- Covers the electronics of a spraying drone against rain, spray and sun; satellite signals must pass. 400 a year.
- Datum: frame centre, at rim height; x to the tail, z up.
- The rim presses on a 7 mm wide foam strip along the frame plate's edge. Plate corners, mirrored in y: (-143, 65), (-87, 121), (-73, 121), (-61, 115), (47, 115), (58, 120), (75, 120), (137, 58), (152, 0).
- Brackets with M3 threads: x = -50 and 36, z = 4, outer faces at y = ±112.4.
- Four 35 mm arms leave on the diagonals at z = 20. Each wears a 6 mm thick rubber grommet, 49.4 mm wide, to be squeezed 0.7 mm all round. Outer faces lie 147 mm from the centre in front, 138 mm behind.
- A satellite receiver, 56 mm across, stands at x = -81 and reaches z = 82.5.
- Under the canopy lies an upper frame plate, its top at z = 44.5. On all four diagonals its edge is 132.2 mm from the centre.
- A 5 mm light pipe exits at x = 11, z = 12, on the -y side.

Sun and rain call for ASA, which also lets the satellite signal through. For 400 a year I vacuum form it over a raised tool, which is one-sided and cheap. That asks for draft, so the walls lean in by 3 degrees, and the roof's edge is rounded to 6 mm.

The wall is 2 mm and its foot follows the plate's outline, so the rim lands on the foam all round. The roof is crowned, with a 17 mm spine along the middle and a shallow lobe on each side, and the whole stands 109 mm high. Over the receiver's centre that leaves about 18 mm. The rear corner walls pass the upper plate's edge by only 1.4 mm, so they can't lean in much more.

The arms' openings are arches of 24 mm radius about each arm's axis, open at the rim, so the canopy lifts straight off over arms and grommets. They are hole-sawn in a jig and then opened downward. Four 3.4 mm holes take the M3 screws, and a 5 mm hole takes the light pipe.

CAD program (build123d, mm):

```python
"""Canopy."""

import math
from functools import cache
from build123d import *

UP = (Align.CENTER, Align.CENTER, Align.MIN)
SIDES = (-1, 1)
ARM_Z = 426
ARM_ANGLES = (135, 225, 315, 45)  # rotors 1 to 4
CLEAR = {2.5: 2.9, 3: 3.4, 4: 4.5}


def sin(degrees):
    return math.sin(math.radians(degrees))


def cos(degrees):
    return math.cos(math.radians(degrees))


def tan(degrees):
    return math.tan(math.radians(degrees))


def polar(radius, degrees):
    return radius * cos(degrees), radius * sin(degrees)


def mirrored(half):
    """A whole outline from its corners on the +y side, listed along +x."""
    return [*half, *[(x, -y, *radius) for x, y, *radius in reversed(half) if y]]


def outline(corners, plane=Plane.XY, grow=0):
    """A sketch through corners (u, v) or (u, v, radius), grown all round."""
    points = [corner[:2] for corner in corners]
    clockwise = sum(a[0] * b[1] - a[1] * b[0] for a, b in zip(points, points[1:] + points[:1])) < 0
    with BuildSketch(plane) as sketch:
        Polygon(*(points[::-1] if clockwise else points), align=None)
        for u, v, *radius in corners:
            if radius:
                fillet(sketch.vertices().sort_by_distance((u, v, 0))[0], radius[0])
        if grow:
            offset(amount=grow)
    return sketch.sketch


def hole(at, along, d, depth, sink=0):
    return {"at": at, "along": along, "d": d, "depth": depth, **({"countersink": sink} if sink else {})}


def drill(holes):
    """Takes the holes out of the part being built, those of one size together."""
    size = lambda h: (h["d"], h["depth"], h.get("tap"), h.get("tap_depth"), h.get("countersink"))
    for d, depth, tap, tap_depth, sink in dict.fromkeys(map(size, holes)):
        with Locations(*[Plane(h["at"], z_dir=h["along"]) for h in holes if size(h) == (d, depth, tap, tap_depth, sink)]):
            Cylinder(d / 2, depth, align=UP, mode=Mode.SUBTRACT)
            if tap:
                Cylinder(tap / 2, tap_depth, align=UP, mode=Mode.SUBTRACT)
            if sink:
                Cone(sink / 2, 0, sink / 2, align=UP, mode=Mode.SUBTRACT)


CANOPY_Z = 406  # its rim's height above the ground, from where ARM_Z is measured too; the part itself is drawn with its rim at z = 0
CANOPY_WALL = 2
CANOPY_DRAFT = 3
CANOPY_SHOULDER = 6
CANOPY_SIDE = 115
FRONT_FACE, REAR_FACE = 147, 138  # the corner faces that the arms pass, from the centre
CANOPY_PLAN = [(-143, FRONT_FACE / cos(45) - 143, 16), (121 - FRONT_FACE / cos(45), 121, 12), (-73, 121, 12), (-61, CANOPY_SIDE, 12), (47, CANOPY_SIDE, 12),
               (58, 120, 12), (REAR_FACE / cos(45) - 120, 120, 12), (137, REAR_FACE / cos(45) - 137, 16), (152, 0, 60)]
ROOF_EDGE, ROOF_HALF = 61, 118  # height of the roof at its sides, and how far out that is
ROOF_CREST_X, ROOF_CREST = -25, 92
ROOF_FALL = {-1: (120, 16), 1: (160, 25)}  # toward nose and tail: over this length it falls so far
SPINE_X, SPINE_H, SPINE_HALF = 15, 17, 45
SPINE_LENGTH = {-1: 175, 1: 98}  # from its highest point toward nose and tail
LOBE_X, LOBE_HALF_LENGTH, LOBE_H, LOBE_INNER, LOBE_OUTER, LOBE_FLANK = -16, 112, 6, 45, 108, 16
NOTCH_R = 24
SHELL_SCREW_X, SHELL_SCREW_Z = (-50, 36), 4
LIGHT_HOLE_X, LIGHT_HOLE_Z, LIGHT_HOLE_D = 11, 12, 5
ARM_FACES = (FRONT_FACE, FRONT_FACE, REAR_FACE, REAR_FACE)
CANOPY_HOLES = [*[hole((x, side * CANOPY_SIDE, SHELL_SCREW_Z), (0, -side, 0), CLEAR[3], 4) for x in SHELL_SCREW_X for side in SIDES],
                hole((LIGHT_HOLE_X, -CANOPY_SIDE, LIGHT_HOLE_Z), (0, 1, 0), LIGHT_HOLE_D, 4)]


def ease(t):
    t = min(max(t, 0), 1)
    return t * t * (3 - 2 * t)


def roof_height(x, y):
    """The crowned roof, with a spine along its middle and a lens-shaped lobe on each side."""
    y = abs(y)
    run, fall = ROOF_FALL[1 if x > ROOF_CREST_X else -1]
    crown = ROOF_EDGE + (ROOF_CREST - ROOF_EDGE - fall * ((x - ROOF_CREST_X) / run) ** 2) * (1 - (y / ROOF_HALF) ** 2)
    along = abs(x - SPINE_X) / SPINE_LENGTH[1 if x > SPINE_X else -1]
    spine = SPINE_H * ease(1.05 * (1 - along**2)) * ease((SPINE_HALF * (1 - 0.25 * along**2) - y) / (0.75 * SPINE_HALF))
    rim = LOBE_OUTER - (LOBE_OUTER - LOBE_INNER - LOBE_FLANK) * ((x - LOBE_X) / LOBE_HALF_LENGTH) ** 4
    return crown + spine + LOBE_H * ease((y - LOBE_INNER) / LOBE_FLANK) * ease((rim - y) / LOBE_FLANK)


def roof_section(x, inset):
    points = []
    for y in range(-126, 127, 6):
        slope = math.hypot((roof_height(x + 9, y) - roof_height(x - 9, y)) / 18, (roof_height(x, y + 4) - roof_height(x, y - 4)) / 8)
        points.append(Vector(x, y, roof_height(x, y) - inset * math.hypot(1, slope)))
    first, last = points[0], points[-1]
    floor = Wire.make_polygon([last, (x, last.Y, -40), (x, first.Y, -40), first], close=False)
    return Face(Wire([Edge.make_spline(points, parameters=list(range(len(points)))), *floor.edges()]))


@cache
def canopy_body(inset=0, skirt=0):
    """The solid under the canopy's outer face, or under its inner one; skirt carries it on below the rim."""
    with BuildPart() as body:
        foot = outline(mirrored(CANOPY_PLAN), Plane.XY.offset(-skirt), skirt * tan(CANOPY_DRAFT) - inset)
        extrude(foot, amount=skirt + 120, dir=(0, 0, 1), taper=CANOPY_DRAFT)
        loft([roof_section(x, inset) for x in range(-156, 157, 12)], mode=Mode.INTERSECT)
        fillet(body.faces().sort_by(SortBy.AREA).filter_by(GeomType.BSPLINE)[-1].edges(), CANOPY_SHOULDER - inset)
    return body.part


def notch_sketch(radius, plane):
    """An arch about the arm's axis, open downward."""
    with BuildSketch(plane) as arch:
        with Locations((0, -NOTCH_R)):
            SlotCenterToCenter(2 * NOTCH_R, 2 * radius, rotation=90)
    return arch.sketch


@cache
def make_canopy():
    with BuildPart() as canopy:
        add(canopy_body())
        add(canopy_body(CANOPY_WALL, 1), mode=Mode.SUBTRACT)
        for angle, face in zip(ARM_ANGLES, ARM_FACES):
            across = Plane((*polar(face - 12, angle), ARM_Z - CANOPY_Z), x_dir=polar(1, angle + 90), z_dir=polar(1, angle))
            extrude(notch_sketch(NOTCH_R, across), amount=16, mode=Mode.SUBTRACT)
        drill(CANOPY_HOLES)
    return canopy.part


result = make_canopy()
```
